A liquid cold plate for a GPU card has its coolant channels milled into the back of an aluminium 6061-T6 body. This part closes them for good.

- Datum: the GPU's centre, x towards the ports, y across the plate, in mm.
- Seat in the body: corners at (-99.2, 38.75), (-99.2, -10.5), (-40, -18.65), (145.4, -18.65) and (145.4, 38.75). The first three are rounded to 24, the last two to 10.
- The seat may be cut up to 4.5 deep. The finished back must be flush.
- Widest opening: y from -14.15 to 14.15, over fins whose tips stop 0.1 short of the seat. A solid divider follows, from y 14.15 to 24.75, and may be used as a support.
- Pressure: 10 bar in service, and no yielding or leak at 30 bar.
- Coolant: inhibited glycol and water at 50 to 54 °C.
- Never opened in service. 1,000 a year.

A permanent joint to a 6061-T6 body points to the same alloy and a friction-stir weld, which needs no filler. One seam follows the edge. Another goes through the lid into the divider at y 18.65.

Between those seams, each 5 mm wide, the lid spans 32.3 mm. At 3 MPa a thickness of 3.7 mm gives 3 x 32.3² / (2 x 3.7²) = 114 MPa in bending, about 101 MPa equivalent, against roughly 115 MPa as welded. At 3 mm the equivalent stress would be 153 MPa, so 3.7 stays. Burst samples must confirm it.

The blank is laser-cut oversize from 4 mm sheet and edge-milled. After welding, 0.3 mm is faced off together with the body, which removes the tool's marks and leaves the back flush.

The outline follows the seat 0.1 mm inside it all round: enough to drop in, and little for the weld to fill. A 0.3 mm chamfer on the inner face's edge leads it into the seat. Both faces are otherwise plain.

CAD program (OpenSCAD, mm):

```openscad
// Lid.

$fn = 192;

GPU_X = 108.6;
GPU_Y = 52.5;
LID_SHEET = 4;
LID_T = 3.7;
LID_GAP = 0.1;
LID_LEAD = 0.3;
LID_R = 10;
LID_END_R = 24;
SHOULDER_D = 3 * LID_SHEET + 2;
LEDGE = SHOULDER_D / 2;
FIN_LEDGE = 4.5;
DIVIDER = 10.6;
FIN = 0.5;
SLOT = 0.4;
SLOTS = 32;
FIN_LENGTH = 44;
FIELD_W = SLOTS * (FIN + SLOT) - FIN;
RETURN_W = 7;
HEADER_L = 11;
TURN_X = 34;
END_X = 247;
INLET_Y = GPU_Y;
OUTLET_Y = GPU_Y + DIVIDER + (FIELD_W + RETURN_W) / 2;
TURN_R = (OUTLET_Y - INLET_Y) / 2;

// The corners of the lid's seat. It narrows toward the turn, which eases the load on the end of the lap seam.
module rebate_outline() {
    side = RETURN_W / 2 + LEDGE;
    left = TURN_X - TURN_R - side;
    right = END_X + LEDGE;
    near = GPU_Y - FIELD_W / 2 - FIN_LEDGE;
    far = OUTLET_Y + side;
    turn = [[left, far], [left, INLET_Y - side], [GPU_X - FIN_LENGTH / 2 - HEADER_L - LEDGE, near]];
    end = [[right, near], [right, far]];
    polygon(concat(turn, end));
}

// About the GPU's centre.
module lid_outline() {
    translate([-GPU_X, -GPU_Y])
        offset(delta = -LID_GAP)
            rebate_outline();
}

module round_corners(r) {
    offset(r = r)
        offset(delta = -r)
            children();
}

// The gap is even all round, so the lid's corner radii are smaller than the seat's by the gap.
module rounded_outline() {
    hull() {
        round_corners(LID_END_R - LID_GAP)
            lid_outline();

        // The tighter corners are at the +X end only.
        intersection() {
            round_corners(LID_R - LID_GAP)
                lid_outline();
            translate([0, -GPU_Y])
                square([END_X, 2 * GPU_Y]);
        }
    }
}

module lid() {
    hull() {
        linear_extrude(LID_T - LID_LEAD)
            rounded_outline();
        linear_extrude(LID_T)
            offset(delta = -LID_LEAD)
                rounded_outline();
    }
}

lid();
```
